- Turns a yarn winder's platter slowly while a carrier swings both round a fixed pinion.
- Datum: the crossing of this gear's axis with the pinion's, 35° apart. Distances run down this gear's axis.
- Pinion: PA6, 10 teeth, module 0.8, 20°, shift +0.4; teeth 50.3 to 57.8 mm down its own axis. One gear turn per 7.3 orbits.
- Axle: steel, 6 mm across from 42 to 38 mm, then 5.5 mm up to 19.2 mm.
- Carrier: flat seat 12 mm wide at 42 mm, its cone widening 38° a side below. The cup round the gear has a 32 mm inner radius at 50 mm.
- Platter: rests on this part at 21.5 mm. Its hub reaches down to 39.5 mm, with an 11.7 mm bore and two opposite ridges 2.2 mm wide at the top, narrowing to 1.8 mm at the hub's lower end.
- Load: 20 N sideways, 70 mm above the datum.
- 100,000 a year.

The ratio sets 73 teeth against the pinion's 10. They stand on the outside of a shallow cone, 5 mm high, with a thin web behind. Acetal suits the PA6 pinion and runs well on steel.

A long stem carries the platter, because a short hub would rock under a knock. The bore bears on two lands, each 2.8 mm long, with centres 17.7 mm apart. A 20 N knock then puts 20 × 111.1 / 17.7 = 126 N on the upper land, about 8 MPa. Play there is 0.15 mm, kept small because it shifts a fine mesh. Between the lands the bore tapers, so one stepped pin can form it and draw.

Two grooves, 2.4 mm wide at the top and narrowing to 2 mm at the foot, take the platter's ridges. The drum under the stem is hollow, to fit over the carrier's cone.

All the teeth lie in one mould half, and the gear is fed through the stem, so that it fills evenly and shrinks round.

CAD program (FreeCAD, mm):

```python
"""Head gear."""

from math import acos, atan, atan2, cos, pi, radians, sin, tan

import FreeCAD as App
import Part
from FreeCAD import Vector

WALL = 2
DRAFT = 0.6
MESH_PLAY = 0.15
TILT = 35
PRESSURE_ANGLE, BACKLASH = 20, 0.25
SPIN_MODULE, FIXED_TEETH, HEAD_TEETH, SPIN_SHIFT = 0.8, 10, 73, 0.4
HUB_Z = -42
AXLE_D = 6
AXLE_TOP_D = 5.5
HEAD_HEEL = -48.5
HEAD_FACE = 5
DRUM_R = 11.5
QUILL_D = 11.5
QUILL_LAND = 2.8
KEY_W = 2.4
SOCKET_Z = -19.5
DRUM_Z = HUB_Z + WALL


def post(d, z0, z1, taper=0):
    """A round post from z0 to z1, d across at z0; it narrows by taper degrees."""
    height, base = z1 - z0, Vector(0, 0, z0)
    if taper == 0:
        return Part.makeCylinder(d / 2, height, base)
    return Part.makeCone(d / 2, d / 2 - height * tan(radians(taper)), height, base)


def bevel_teeth(teeth, mate, module, shaft_angle, shift, toe, heel):
    """Straight bevel teeth with their apex at the origin, from z = toe to heel; one tooth lies on +x."""
    alpha, sigma = radians(PRESSURE_ANGLE), radians(shaft_angle)
    cone = atan2(sin(sigma), mate / teeth + cos(sigma))
    length, pitch_r = module * teeth / 2 / sin(cone), module * teeth / 2 / cos(cone)
    thickness = module * (pi / 2 + 2 * shift * tan(alpha)) - (BACKLASH if teeth > mate else 0)
    root, tip = module * (shift - 1.3), module * (shift + 1)
    middle = (root + 2 * tip) / 3

    def flank(height, side, tooth, z):
        roll = acos(min(1, pitch_r * cos(alpha) / (pitch_r + height)))
        half = (thickness / 2 / pitch_r + tan(alpha) - alpha - tan(roll) + roll) / cos(cone)
        r, a = abs(z) * tan(cone + atan(height / length)), 2 * pi * tooth / teeth + side * half
        return Vector(r * cos(a), r * sin(a), z)

    def outline(z):
        edges = []
        for k in range(teeth):
            rise = [flank(h, -1, k, z) for h in (root, middle, tip)]
            fall = [flank(h, 1, k, z) for h in (tip, middle, root)]
            following = flank(root, -1, (k + 1) % teeth, z)
            edges += [
                Part.Arc(*rise).toShape(),
                Part.LineSegment(rise[-1], fall[0]).toShape(),
                Part.Arc(*fall).toShape(),
                Part.LineSegment(fall[-1], following).toShape(),
            ]
        return Part.Wire(edges)

    return Part.makeLoft([outline(toe), outline(heel)], True, True)


def quill():
    """The head gear's stem, with two grooves for the platter's ridges."""
    depth = SOCKET_Z - DRUM_Z
    wide = KEY_W / 2
    narrow = wide - depth * tan(radians(DRAFT))
    groove = Part.makeWedge(-wide, 0, -wide, -narrow, -narrow, wide, depth, wide, narrow, narrow)
    groove = groove.rotated(Vector(0, 0, 0), Vector(1, 0, 0), -90)  # narrows downwards
    stem = post(QUILL_D, DRUM_Z, SOCKET_Z - WALL, DRAFT)
    for x in (QUILL_D / 2, -QUILL_D / 2):
        stem = stem.cut(groove.translated(Vector(x, 0, SOCKET_Z)))
    return stem


toe = HEAD_HEEL + HEAD_FACE
gear = (
    bevel_teeth(HEAD_TEETH, FIXED_TEETH, SPIN_MODULE, TILT, -SPIN_SHIFT, toe, HEAD_HEEL)
    .fuse(post(2 * DRUM_R, toe, DRUM_Z, 15))
    .fuse(quill())
    .cut(post(SPIN_MODULE * HEAD_TEETH - 8, HEAD_HEEL, toe - WALL, TILT))
    .cut(post(2 * (DRUM_R - 1.5), toe - WALL, HUB_Z, 15))
    .cut(post(AXLE_D + MESH_PLAY, HUB_Z, HUB_Z + QUILL_LAND))  # a land at each end of the stem
    .cut(post(AXLE_D + MESH_PLAY, HUB_Z + QUILL_LAND, SOCKET_Z - WALL - QUILL_LAND, DRAFT))
    .cut(post(AXLE_TOP_D + MESH_PLAY, HUB_Z, SOCKET_Z))
)

result = gear
Part.show(result)
```
